- Holds the slam latch of a machine's front door.
- Datum: midway between two M5 screws in the cabinet's front face, 18 mm apart vertically; x to the right, towards the latch.
- The latch's hook stands upright at x 13 to 17. Its nose points right to x 25, with its top 10 mm below the datum. Front to back the hook is 17 mm wide, centred 22 mm in front of the cabinet.
- To open, the hook swings 30 degrees to the left, parallel to the cabinet's face.
- On slamming, a bevel on the nose must meet the keeper and push the hook aside.
- The door's skin is 48.5 mm in front of the cabinet's face.
- It must be adjustable to the latch after the door is hung.
- Load: the door's seal, 15 N/m x 3.0 m = 45 N, taken wholly here.
- Dusty, indoors. 1,200 a year.

The hook needs a plate standing out from the cabinet, in the space just right of its arm. An angle of 3 mm S235, laser cut and bent once, puts it there.

- **Leg 46 mm long, at x 18.5 to 21.5.** It clears the hook's arm by 1.5 mm and the door's skin by 2.5 mm. Its tip is what the bevel rides on.
- **Notch 18.7 mm wide, open at the bottom.** The 17 mm nose drops in sideways. The notch's outer edge lies 0.2 mm in front of the hook, so the shut door has little play; the other 1.5 mm is behind it.
- **6.6 mm holes on M5 screws.** They let the keeper shift 0.8 mm each way to suit the latch.
- **Strength.** The leg pulls 20 mm beside the screws. Across the two holes, 45 x 20 / 34 gives 26 N/mm².

The part is tumbled to take off burrs, then zinc plated, since the hook would rub paint off.

The model, in FreeCAD:

```python
"""Keeper.

Origin: on the cabinet's face, 21.5 mm right of the brief's datum. x runs to the left, away from the latch, y down and z out from the cabinet.
"""

import math

import FreeCAD as App
import Part
from FreeCAD import Vector

CLEARANCE = {4: 4.5, 5: 5.5, 6: 6.6, 8: 9, 10: 11, 12: 13.5}  # ISO 273 holes
CAB_FRONT = -237
WALL = 3
LATCH_Y = -259
KEEPER_HOLES = [(21.5, -9), (21.5, 9)]
KEEPER_FOOT, KEEPER_LEG, KEEPER_W, KEEPER_NOTCH, HOOK_OFF = 29, 46, 36, (7, 12), 8.7


def bent_angle(foot, leg, t):
    """The section of sheet with one square bend."""
    outer = 2 * t * (1 - math.sqrt(0.5))
    inner = 2 * t - t * math.sqrt(0.5)
    edges = [
        Part.makeLine(Vector(2 * t, 0, 0), Vector(foot, 0, 0)),
        Part.makeLine(Vector(foot, 0, 0), Vector(foot, 0, t)),
        Part.makeLine(Vector(foot, 0, t), Vector(2 * t, 0, t)),
        Part.Arc(Vector(2 * t, 0, t), Vector(inner, 0, inner), Vector(t, 0, 2 * t)).toShape(),
        Part.makeLine(Vector(t, 0, 2 * t), Vector(t, 0, leg)),
        Part.makeLine(Vector(t, 0, leg), Vector(0, 0, leg)),
        Part.makeLine(Vector(0, 0, leg), Vector(0, 0, 2 * t)),
        Part.Arc(Vector(0, 0, 2 * t), Vector(outer, 0, outer), Vector(2 * t, 0, 0)).toShape(),
    ]
    return Part.Face(Part.Wire(edges))


catch, edge, (floor, low) = CAB_FRONT - LATCH_Y + HOOK_OFF, KEEPER_W / 2, KEEPER_NOTCH

section = bent_angle(KEEPER_FOOT, KEEPER_LEG, WALL).translated(Vector(0, edge, 0))
keeper = section.extrude(Vector(0, -KEEPER_W, 0))

# the hook's nose drops in here
keeper = keeper.cut(Part.makeBox(WALL, edge - floor, catch - low, Vector(0, floor, low)))

# wide on its M5 screws, to be set to the latch
for x, y in KEEPER_HOLES:
    keeper = keeper.cut(Part.makeCylinder(CLEARANCE[6] / 2, WALL, Vector(x, y, 0)))

result = keeper.removeSplitter()
Part.show(result)
```
